- A light beam across a conveyor is sent back by a prism reflector. This part holds the reflector on a round head, 20 mm across.
- The head has an M4 thread on its axis, which is the datum (x, y in mm on the head's face).
- Reflector: 40 wide, 56 tall, centre at (−36, −24), flat back, 16 g.
- Its two M4 screws sit at (−36, −47) and (−36, −1) and stand 4 mm out of its back.
- The pivot screw should be reachable with the reflector in place.
- Hosed-down room, 40 a year.

The reflector's near edge is 16 mm from the pivot, so the plate is a panel with an ear. The panel, 42 mm wide and 64 mm tall, backs the whole reflector. The ear, 20 mm tall, runs out over the head. A key reaches the pivot screw there without taking the reflector off.

Weight plays no part at 16 g. The threads set the thickness: 4 mm takes the full 4 mm of screw that stands out of the reflector, and no nuts are needed behind.

The pivot screw is countersunk, 2.25 mm deep, so its head stays flush.

The plate is laser-cut from stainless 304 with its corners rounded to 4 mm, then tapped, countersunk and tumbled. It stays flat, so the reflector's back lies fully supported.

CAD program (build123d, mm):

```python
"""Reflector plate."""

from build123d import *

CLEAR = {3: 3.4, 4: 4.5, 5: 5.5, 6: 6.6, 8: 9, 10: 11, 12: 13}
SUNK_HEAD = {4: 9, 5: 11.2}  # ISO 10642
SENSOR_PLATE_T = 4
REFLECTOR_AT = (-36, -24)
REFLECTOR_SCREWS = 46
CUT = Mode.SUBTRACT


def pair(middle, pitch):
    return middle - pitch / 2, middle + pitch / 2


REFLECTOR_TAPS = [(REFLECTOR_AT[0], y) for y in pair(REFLECTOR_AT[1], REFLECTOR_SCREWS)]
corners = ((-56, -54), (-14, -54), (-14, -10), (11, -10), (11, 10), (-56, 10))
holes = [(4, at) for at in REFLECTOR_TAPS]
pivots = ((0, 0),)

with BuildPart() as plate:
    with BuildSketch() as outline:
        Polygon(*corners, align=None)
        fillet(outline.vertices(), 4)
        for d, at in holes:
            with Locations(at):
                Circle(d / 2, mode=CUT)
    extrude(amount=SENSOR_PLATE_T)
    with Locations([(*at, SENSOR_PLATE_T) for at in pivots]):
        CounterSinkHole(CLEAR[4] / 2, SUNK_HEAD[4] / 2, SENSOR_PLATE_T, 90)

result = plate.part
```
